Box that closes the back of a heated, hinged baking plate. Four go into each machine, 6,000 a year.

Datum: middle of the plate's back rim; depth is measured away from the plate.

1. The plate is 158 × 248 mm, and the box must stay inside that outline. A lip on it, 147.8 × 237.8 mm and 4 mm high, should stand inside the box and keep grease out.
2. Two pillars end 45.6 mm deep, at 74 mm to each side of the middle on the long centre line. M5 screws enter them through the box, and hold 22 mm feet outside it. The feet's load goes into the pillars.
3. Insulation, 112 × 206 × 12 mm, lies against the box's floor.
4. A conduit fitting with an M16 thread leaves through the rear short end, 23 mm deep.
5. Hands and wet cloths touch the outside.

The pillars carry the load, so the box only has to keep its shape. Stainless 304 of 0.8 mm is enough and stands wet cleaning.

Outside it measures 150 × 240 × 46.4 mm. That leaves 0.3 mm all round the plate's lip and puts the floor exactly on the pillars. Two 5.5 mm holes take the screws, and a 16.4 mm hole in one end takes the conduit fitting.

The long edges have an 18 mm outside radius, so hands and cloths meet no sharp corner. They are rolled on the brake from the same blank as the floor. The end flaps fold up from the floor's flat part, with 1 mm reliefs beside the bends, and their lower corners have the same 18 mm radius. They then meet the rolled sides along an open seam that a TIG torch can reach, and the seam is dressed smooth.

A deep-drawn box would have no seams, but it needs a costly tool.

The part in OpenSCAD (millimetres):

```openscad
/*
Cover. Rolled trough whose end flaps are folded up.

z = 0 is the outside of the floor, and z runs toward the plate, whose back rim lies at z = 46.4.
*/

$fn = 96;

M5_HOLE = 5.5;
GLAND_HOLE = 16.4;
LEAF_T = 15;
HEATER_D = 8;
HEATER_Z = 24;
PINCH = 0.4;
CLAMP_Z = HEATER_Z + HEATER_D / 2 - PINCH;
CLAMP_T = 0.5;
PILLAR_L = 20;
PAD = [112, 206, 12];
LINER_T = 0.5;
LINER_Z = CLAMP_Z + CLAMP_T + PILLAR_L;
COVER_W = 150;
COVER_L = 240;
COVER_T = 0.8;
COVER_R = 18;
GLAND_Z = 38;
COVER_Z = LINER_Z + LINER_T + PAD[2] + COVER_T;
COVER_SEAM = 0.1;
COVER_RELIEF = 1;
STUDS = [[0, -74], [0, 74]];

t = COVER_T;
high = COVER_Z - LEAF_T;
hinge = COVER_W / 2 - COVER_R - COVER_RELIEF;
eps = 0.01;

// Upright rectangle with its two lower corners rounded, standing on y = 0.
module rounded(width, height, radius) {
    hull() {
        for (x = [radius - width / 2, width / 2 - radius])
            translate([x, radius])
                circle(r = radius);
        translate([-width / 2, height - eps])
            square([width, eps]);
    }
}

// Sheet bent into a U of the given outer width and inner bend radius, centred along z.
module folded(width, height, thickness, radius, length) {
    linear_extrude(length, center = true)
        difference() {
            rounded(width, height, radius + thickness);
            translate([0, thickness])
                rounded(width - 2 * thickness, height, radius);
        }
}

// Outline of an end flap: full width above its bend, hinge width through it.
module cover_end() {
    intersection() {
        rounded(COVER_W, high + 1, COVER_R);
        translate([-COVER_W / 2 - 1, 2 * t])
            square([COVER_W + 2, high]);
    }
    translate([-hinge, -1])
        square([2 * hinge, 2 * t + 2]);
}

// The end seams are TIG-welded and dressed by hand; they are drawn open
module trough() {
    difference() {
        rotate([90, 0, 0])
            folded(COVER_W, high, t, COVER_R - t, COVER_L - 2 * (t + COVER_SEAM));
        for (y = [-COVER_L / 2, COVER_L / 2])
            translate([0, y, 0])
                cube([COVER_W - 2 * COVER_R, 6 * t, 4 * t], center = true);
    }
}

// Floor strip with both end flaps folded up.
module flaps() {
    intersection() {
        rotate([90, 0, 90])
            folded(COVER_L, high, t, t, COVER_W + 2);
        rotate([90, 0, 0])
            linear_extrude(COVER_L + 2, center = true)
                cover_end();
    }
}

module cover() {
    difference() {
        union() {
            trough();
            flaps();
        }
        for (p = STUDS)
            translate([p[0], p[1], -eps])
                cylinder(d = M5_HOLE, h = t + 2 * eps);
        translate([0, COVER_L / 2 + eps, COVER_Z - GLAND_Z])
            rotate([90, 0, 0])
                cylinder(d = GLAND_HOLE, h = t + 2 * eps);
    }
}

cover();
```
